Design the hand-cranked worm shaft that sets depth of cut on a gear hobbing machine, 40 a year. Twelve turns must turn a bronze nut once on its 6 mm pitch screw, which holds the weight by itself.

Distances run inward from the slide's front face, along the shaft:
- Front bush: bore 25 mm, from 10 mm outside the face to 30 mm inside.
- Nut: axis square to the shaft, at 354 mm and 62.29 mm to the side. It has 36 right-hand teeth, normal module 2.5, pressure angle 20°, helix 13.55°, pitch diameter 92.58 mm.
- Rear bore: 20 mm, from 384 to 416 mm.

The shaft goes in from the front through a 42 mm bore. Outside the bush it carries a dial, 28 mm long with a 24.95 mm bore, held by a set screw; then a crank with a 17 mm square socket. The dial reads 0.01 mm of depth.

Raising the slide takes 12 kN. At 20% efficiency the crank needs 12,000 × 0.0005/(2π × 0.2) = 4.8 N m. Coolant reaches the crank end.

Twelve to one on 36 teeth means three starts. Their 13.6° lead might let the nut drive the worm back, but the screw holds the load. The centre distance leaves a pitch diameter of 2 × (62.29 − 46.29) = 32 mm. The tip is then 37 mm and passes the 42 mm bore.

Worm and shaft are one piece of 42CrMo4, turned between centres, with thread and square milled. Nitriding hardens the thread against the bronze and distorts a 478 mm shaft little, so only the journals are ground afterwards. They measure 24.95 and 19.95 mm, 0.05 mm under their bores.

A 34 mm collar behind the bush stops the shaft outward, and a shoulder at the rear bore inward, with 0.05 mm play at each. The thread's lead is 24.24 mm, so that play costs 0.1/24.24 × 0.5 = 0.002 mm of depth, well inside one dial mark.

Strength doesn't decide the sizes. The weakest section, the 17 mm square, sees 4800/(0.208 × 17³) = 4.7 MPa.

CAD program (CadQuery, mm):

```python
"""Depth worm. Its z runs out of the slide's front; a crank goes on the square."""

import math
import cadquery as cq

PLAY = 0.05  # running clearance of ways and plain bearings
UNDERCUT = (2, 0.3)  # width and depth of the relief at a shaft's shoulder
PRESSURE_ANGLE, BACKLASH = 20, 0.05  # each tooth is thinned by this part of its module

MODULE, STARTS, WORM_D = 2.5, 3, 32  # 0.5 of depth for a turn of the dial
LIFT_Y = 194
DIAL_Y = -160


def necked(start, steps):
    """A shaft through steps (diameter, z of its end), with chamfered edges and undercut shoulders."""
    profile, z, sizes = [], start, [0, *(step[0] for step in steps), 0]
    wide, deep = UNDERCUT
    for before, (d, end), after in zip(sizes, steps, sizes[2:]):
        for edge, way, other in ((z, 1, before), (end, -1, after)):
            lead, corner = 0.4 if other else 1, [(d / 2, edge)]
            if other >= d + 1:
                corner = [(d / 2 - deep, edge), (d / 2 - deep, edge + way * wide), (d / 2, edge + way * wide)]
            elif other < d - 1:
                corner = [(d / 2 - lead, edge), (d / 2, edge + way * lead)]
            profile += corner[::way]
        z = end
    return cq.Workplane("XZ").polyline([(0, start), *profile, (0, z)]).close().revolve(360, (0, 0, 0), (0, 1, 0))


def helical_groove(body, pitch_d, pitch, starts, half_angle, height, depth, play, z0, z1):
    """Cuts a right-hand straight-sided thread between z0 and z1; a groove's middle crosses +x at z = 0."""
    r, lead, slope = pitch_d / 2, pitch * starts, math.tan(math.radians(half_angle))
    inner, outer = pitch / 4 + play / 2 - depth * slope, pitch / 4 + play / 2 + (height + 0.3) * slope
    one_turn = (
        cq.Workplane("XZ")
        .polyline([(r - depth, -inner), (r + height + 0.3, -outer), (r + height + 0.3, outer), (r - depth, inner)])
        .close()
        .sweep(cq.Wire.makeHelix(lead, lead, r), isFrenet=True)
    )
    for start in range(starts):
        groove = one_turn.rotate((0, 0, 0), (0, 0, 1), 360 * start / starts)
        for k in range(math.floor(z0 / lead - 0.5), math.ceil(z1 / lead + 0.5)):
            body = body.cut(groove.translate((0, 0, k * lead)), clean=False)
    return body


def worm_thread(length):
    """The threaded length of a worm, about z = 0."""
    lead_angle = math.asin(STARTS * MODULE / WORM_D)
    blank = (
        cq.Workplane("XY", origin=(0, 0, -length / 2))
        .circle(WORM_D / 2 + MODULE)
        .extrude(length)
        .rotate((0, 0, 0), (0, 0, 1), 45)
    )
    return helical_groove(blank, WORM_D, math.pi * MODULE / math.cos(lead_angle), STARTS, PRESSURE_ANGLE,
                          MODULE, 1.25 * MODULE, BACKLASH * MODULE, -length / 2, length / 2)


DEPTH_WORM_LENGTH, CRANK_SQUARE = 40, (17, 40, 66)

worm = DIAL_Y - LIFT_Y
shaft = necked(worm - 58, [(20 - PLAY, worm - 30 + PLAY), (25, -40), (34, -30 - PLAY), (25 - PLAY, CRANK_SQUARE[1])])
shaft = shaft.union(worm_thread(DEPTH_WORM_LENGTH).translate((0, 0, worm)))

side, z0, z1 = CRANK_SQUARE
square = (
    cq.Workplane("XY", origin=(0, 0, z0))
    .rect(side, side)
    .extrude(z1 - z0)
    .intersect(cq.Workplane("XY", origin=(0, 0, z0)).circle(22 / 2).extrude(z1 - z0))
)

result = shaft.union(square)
```
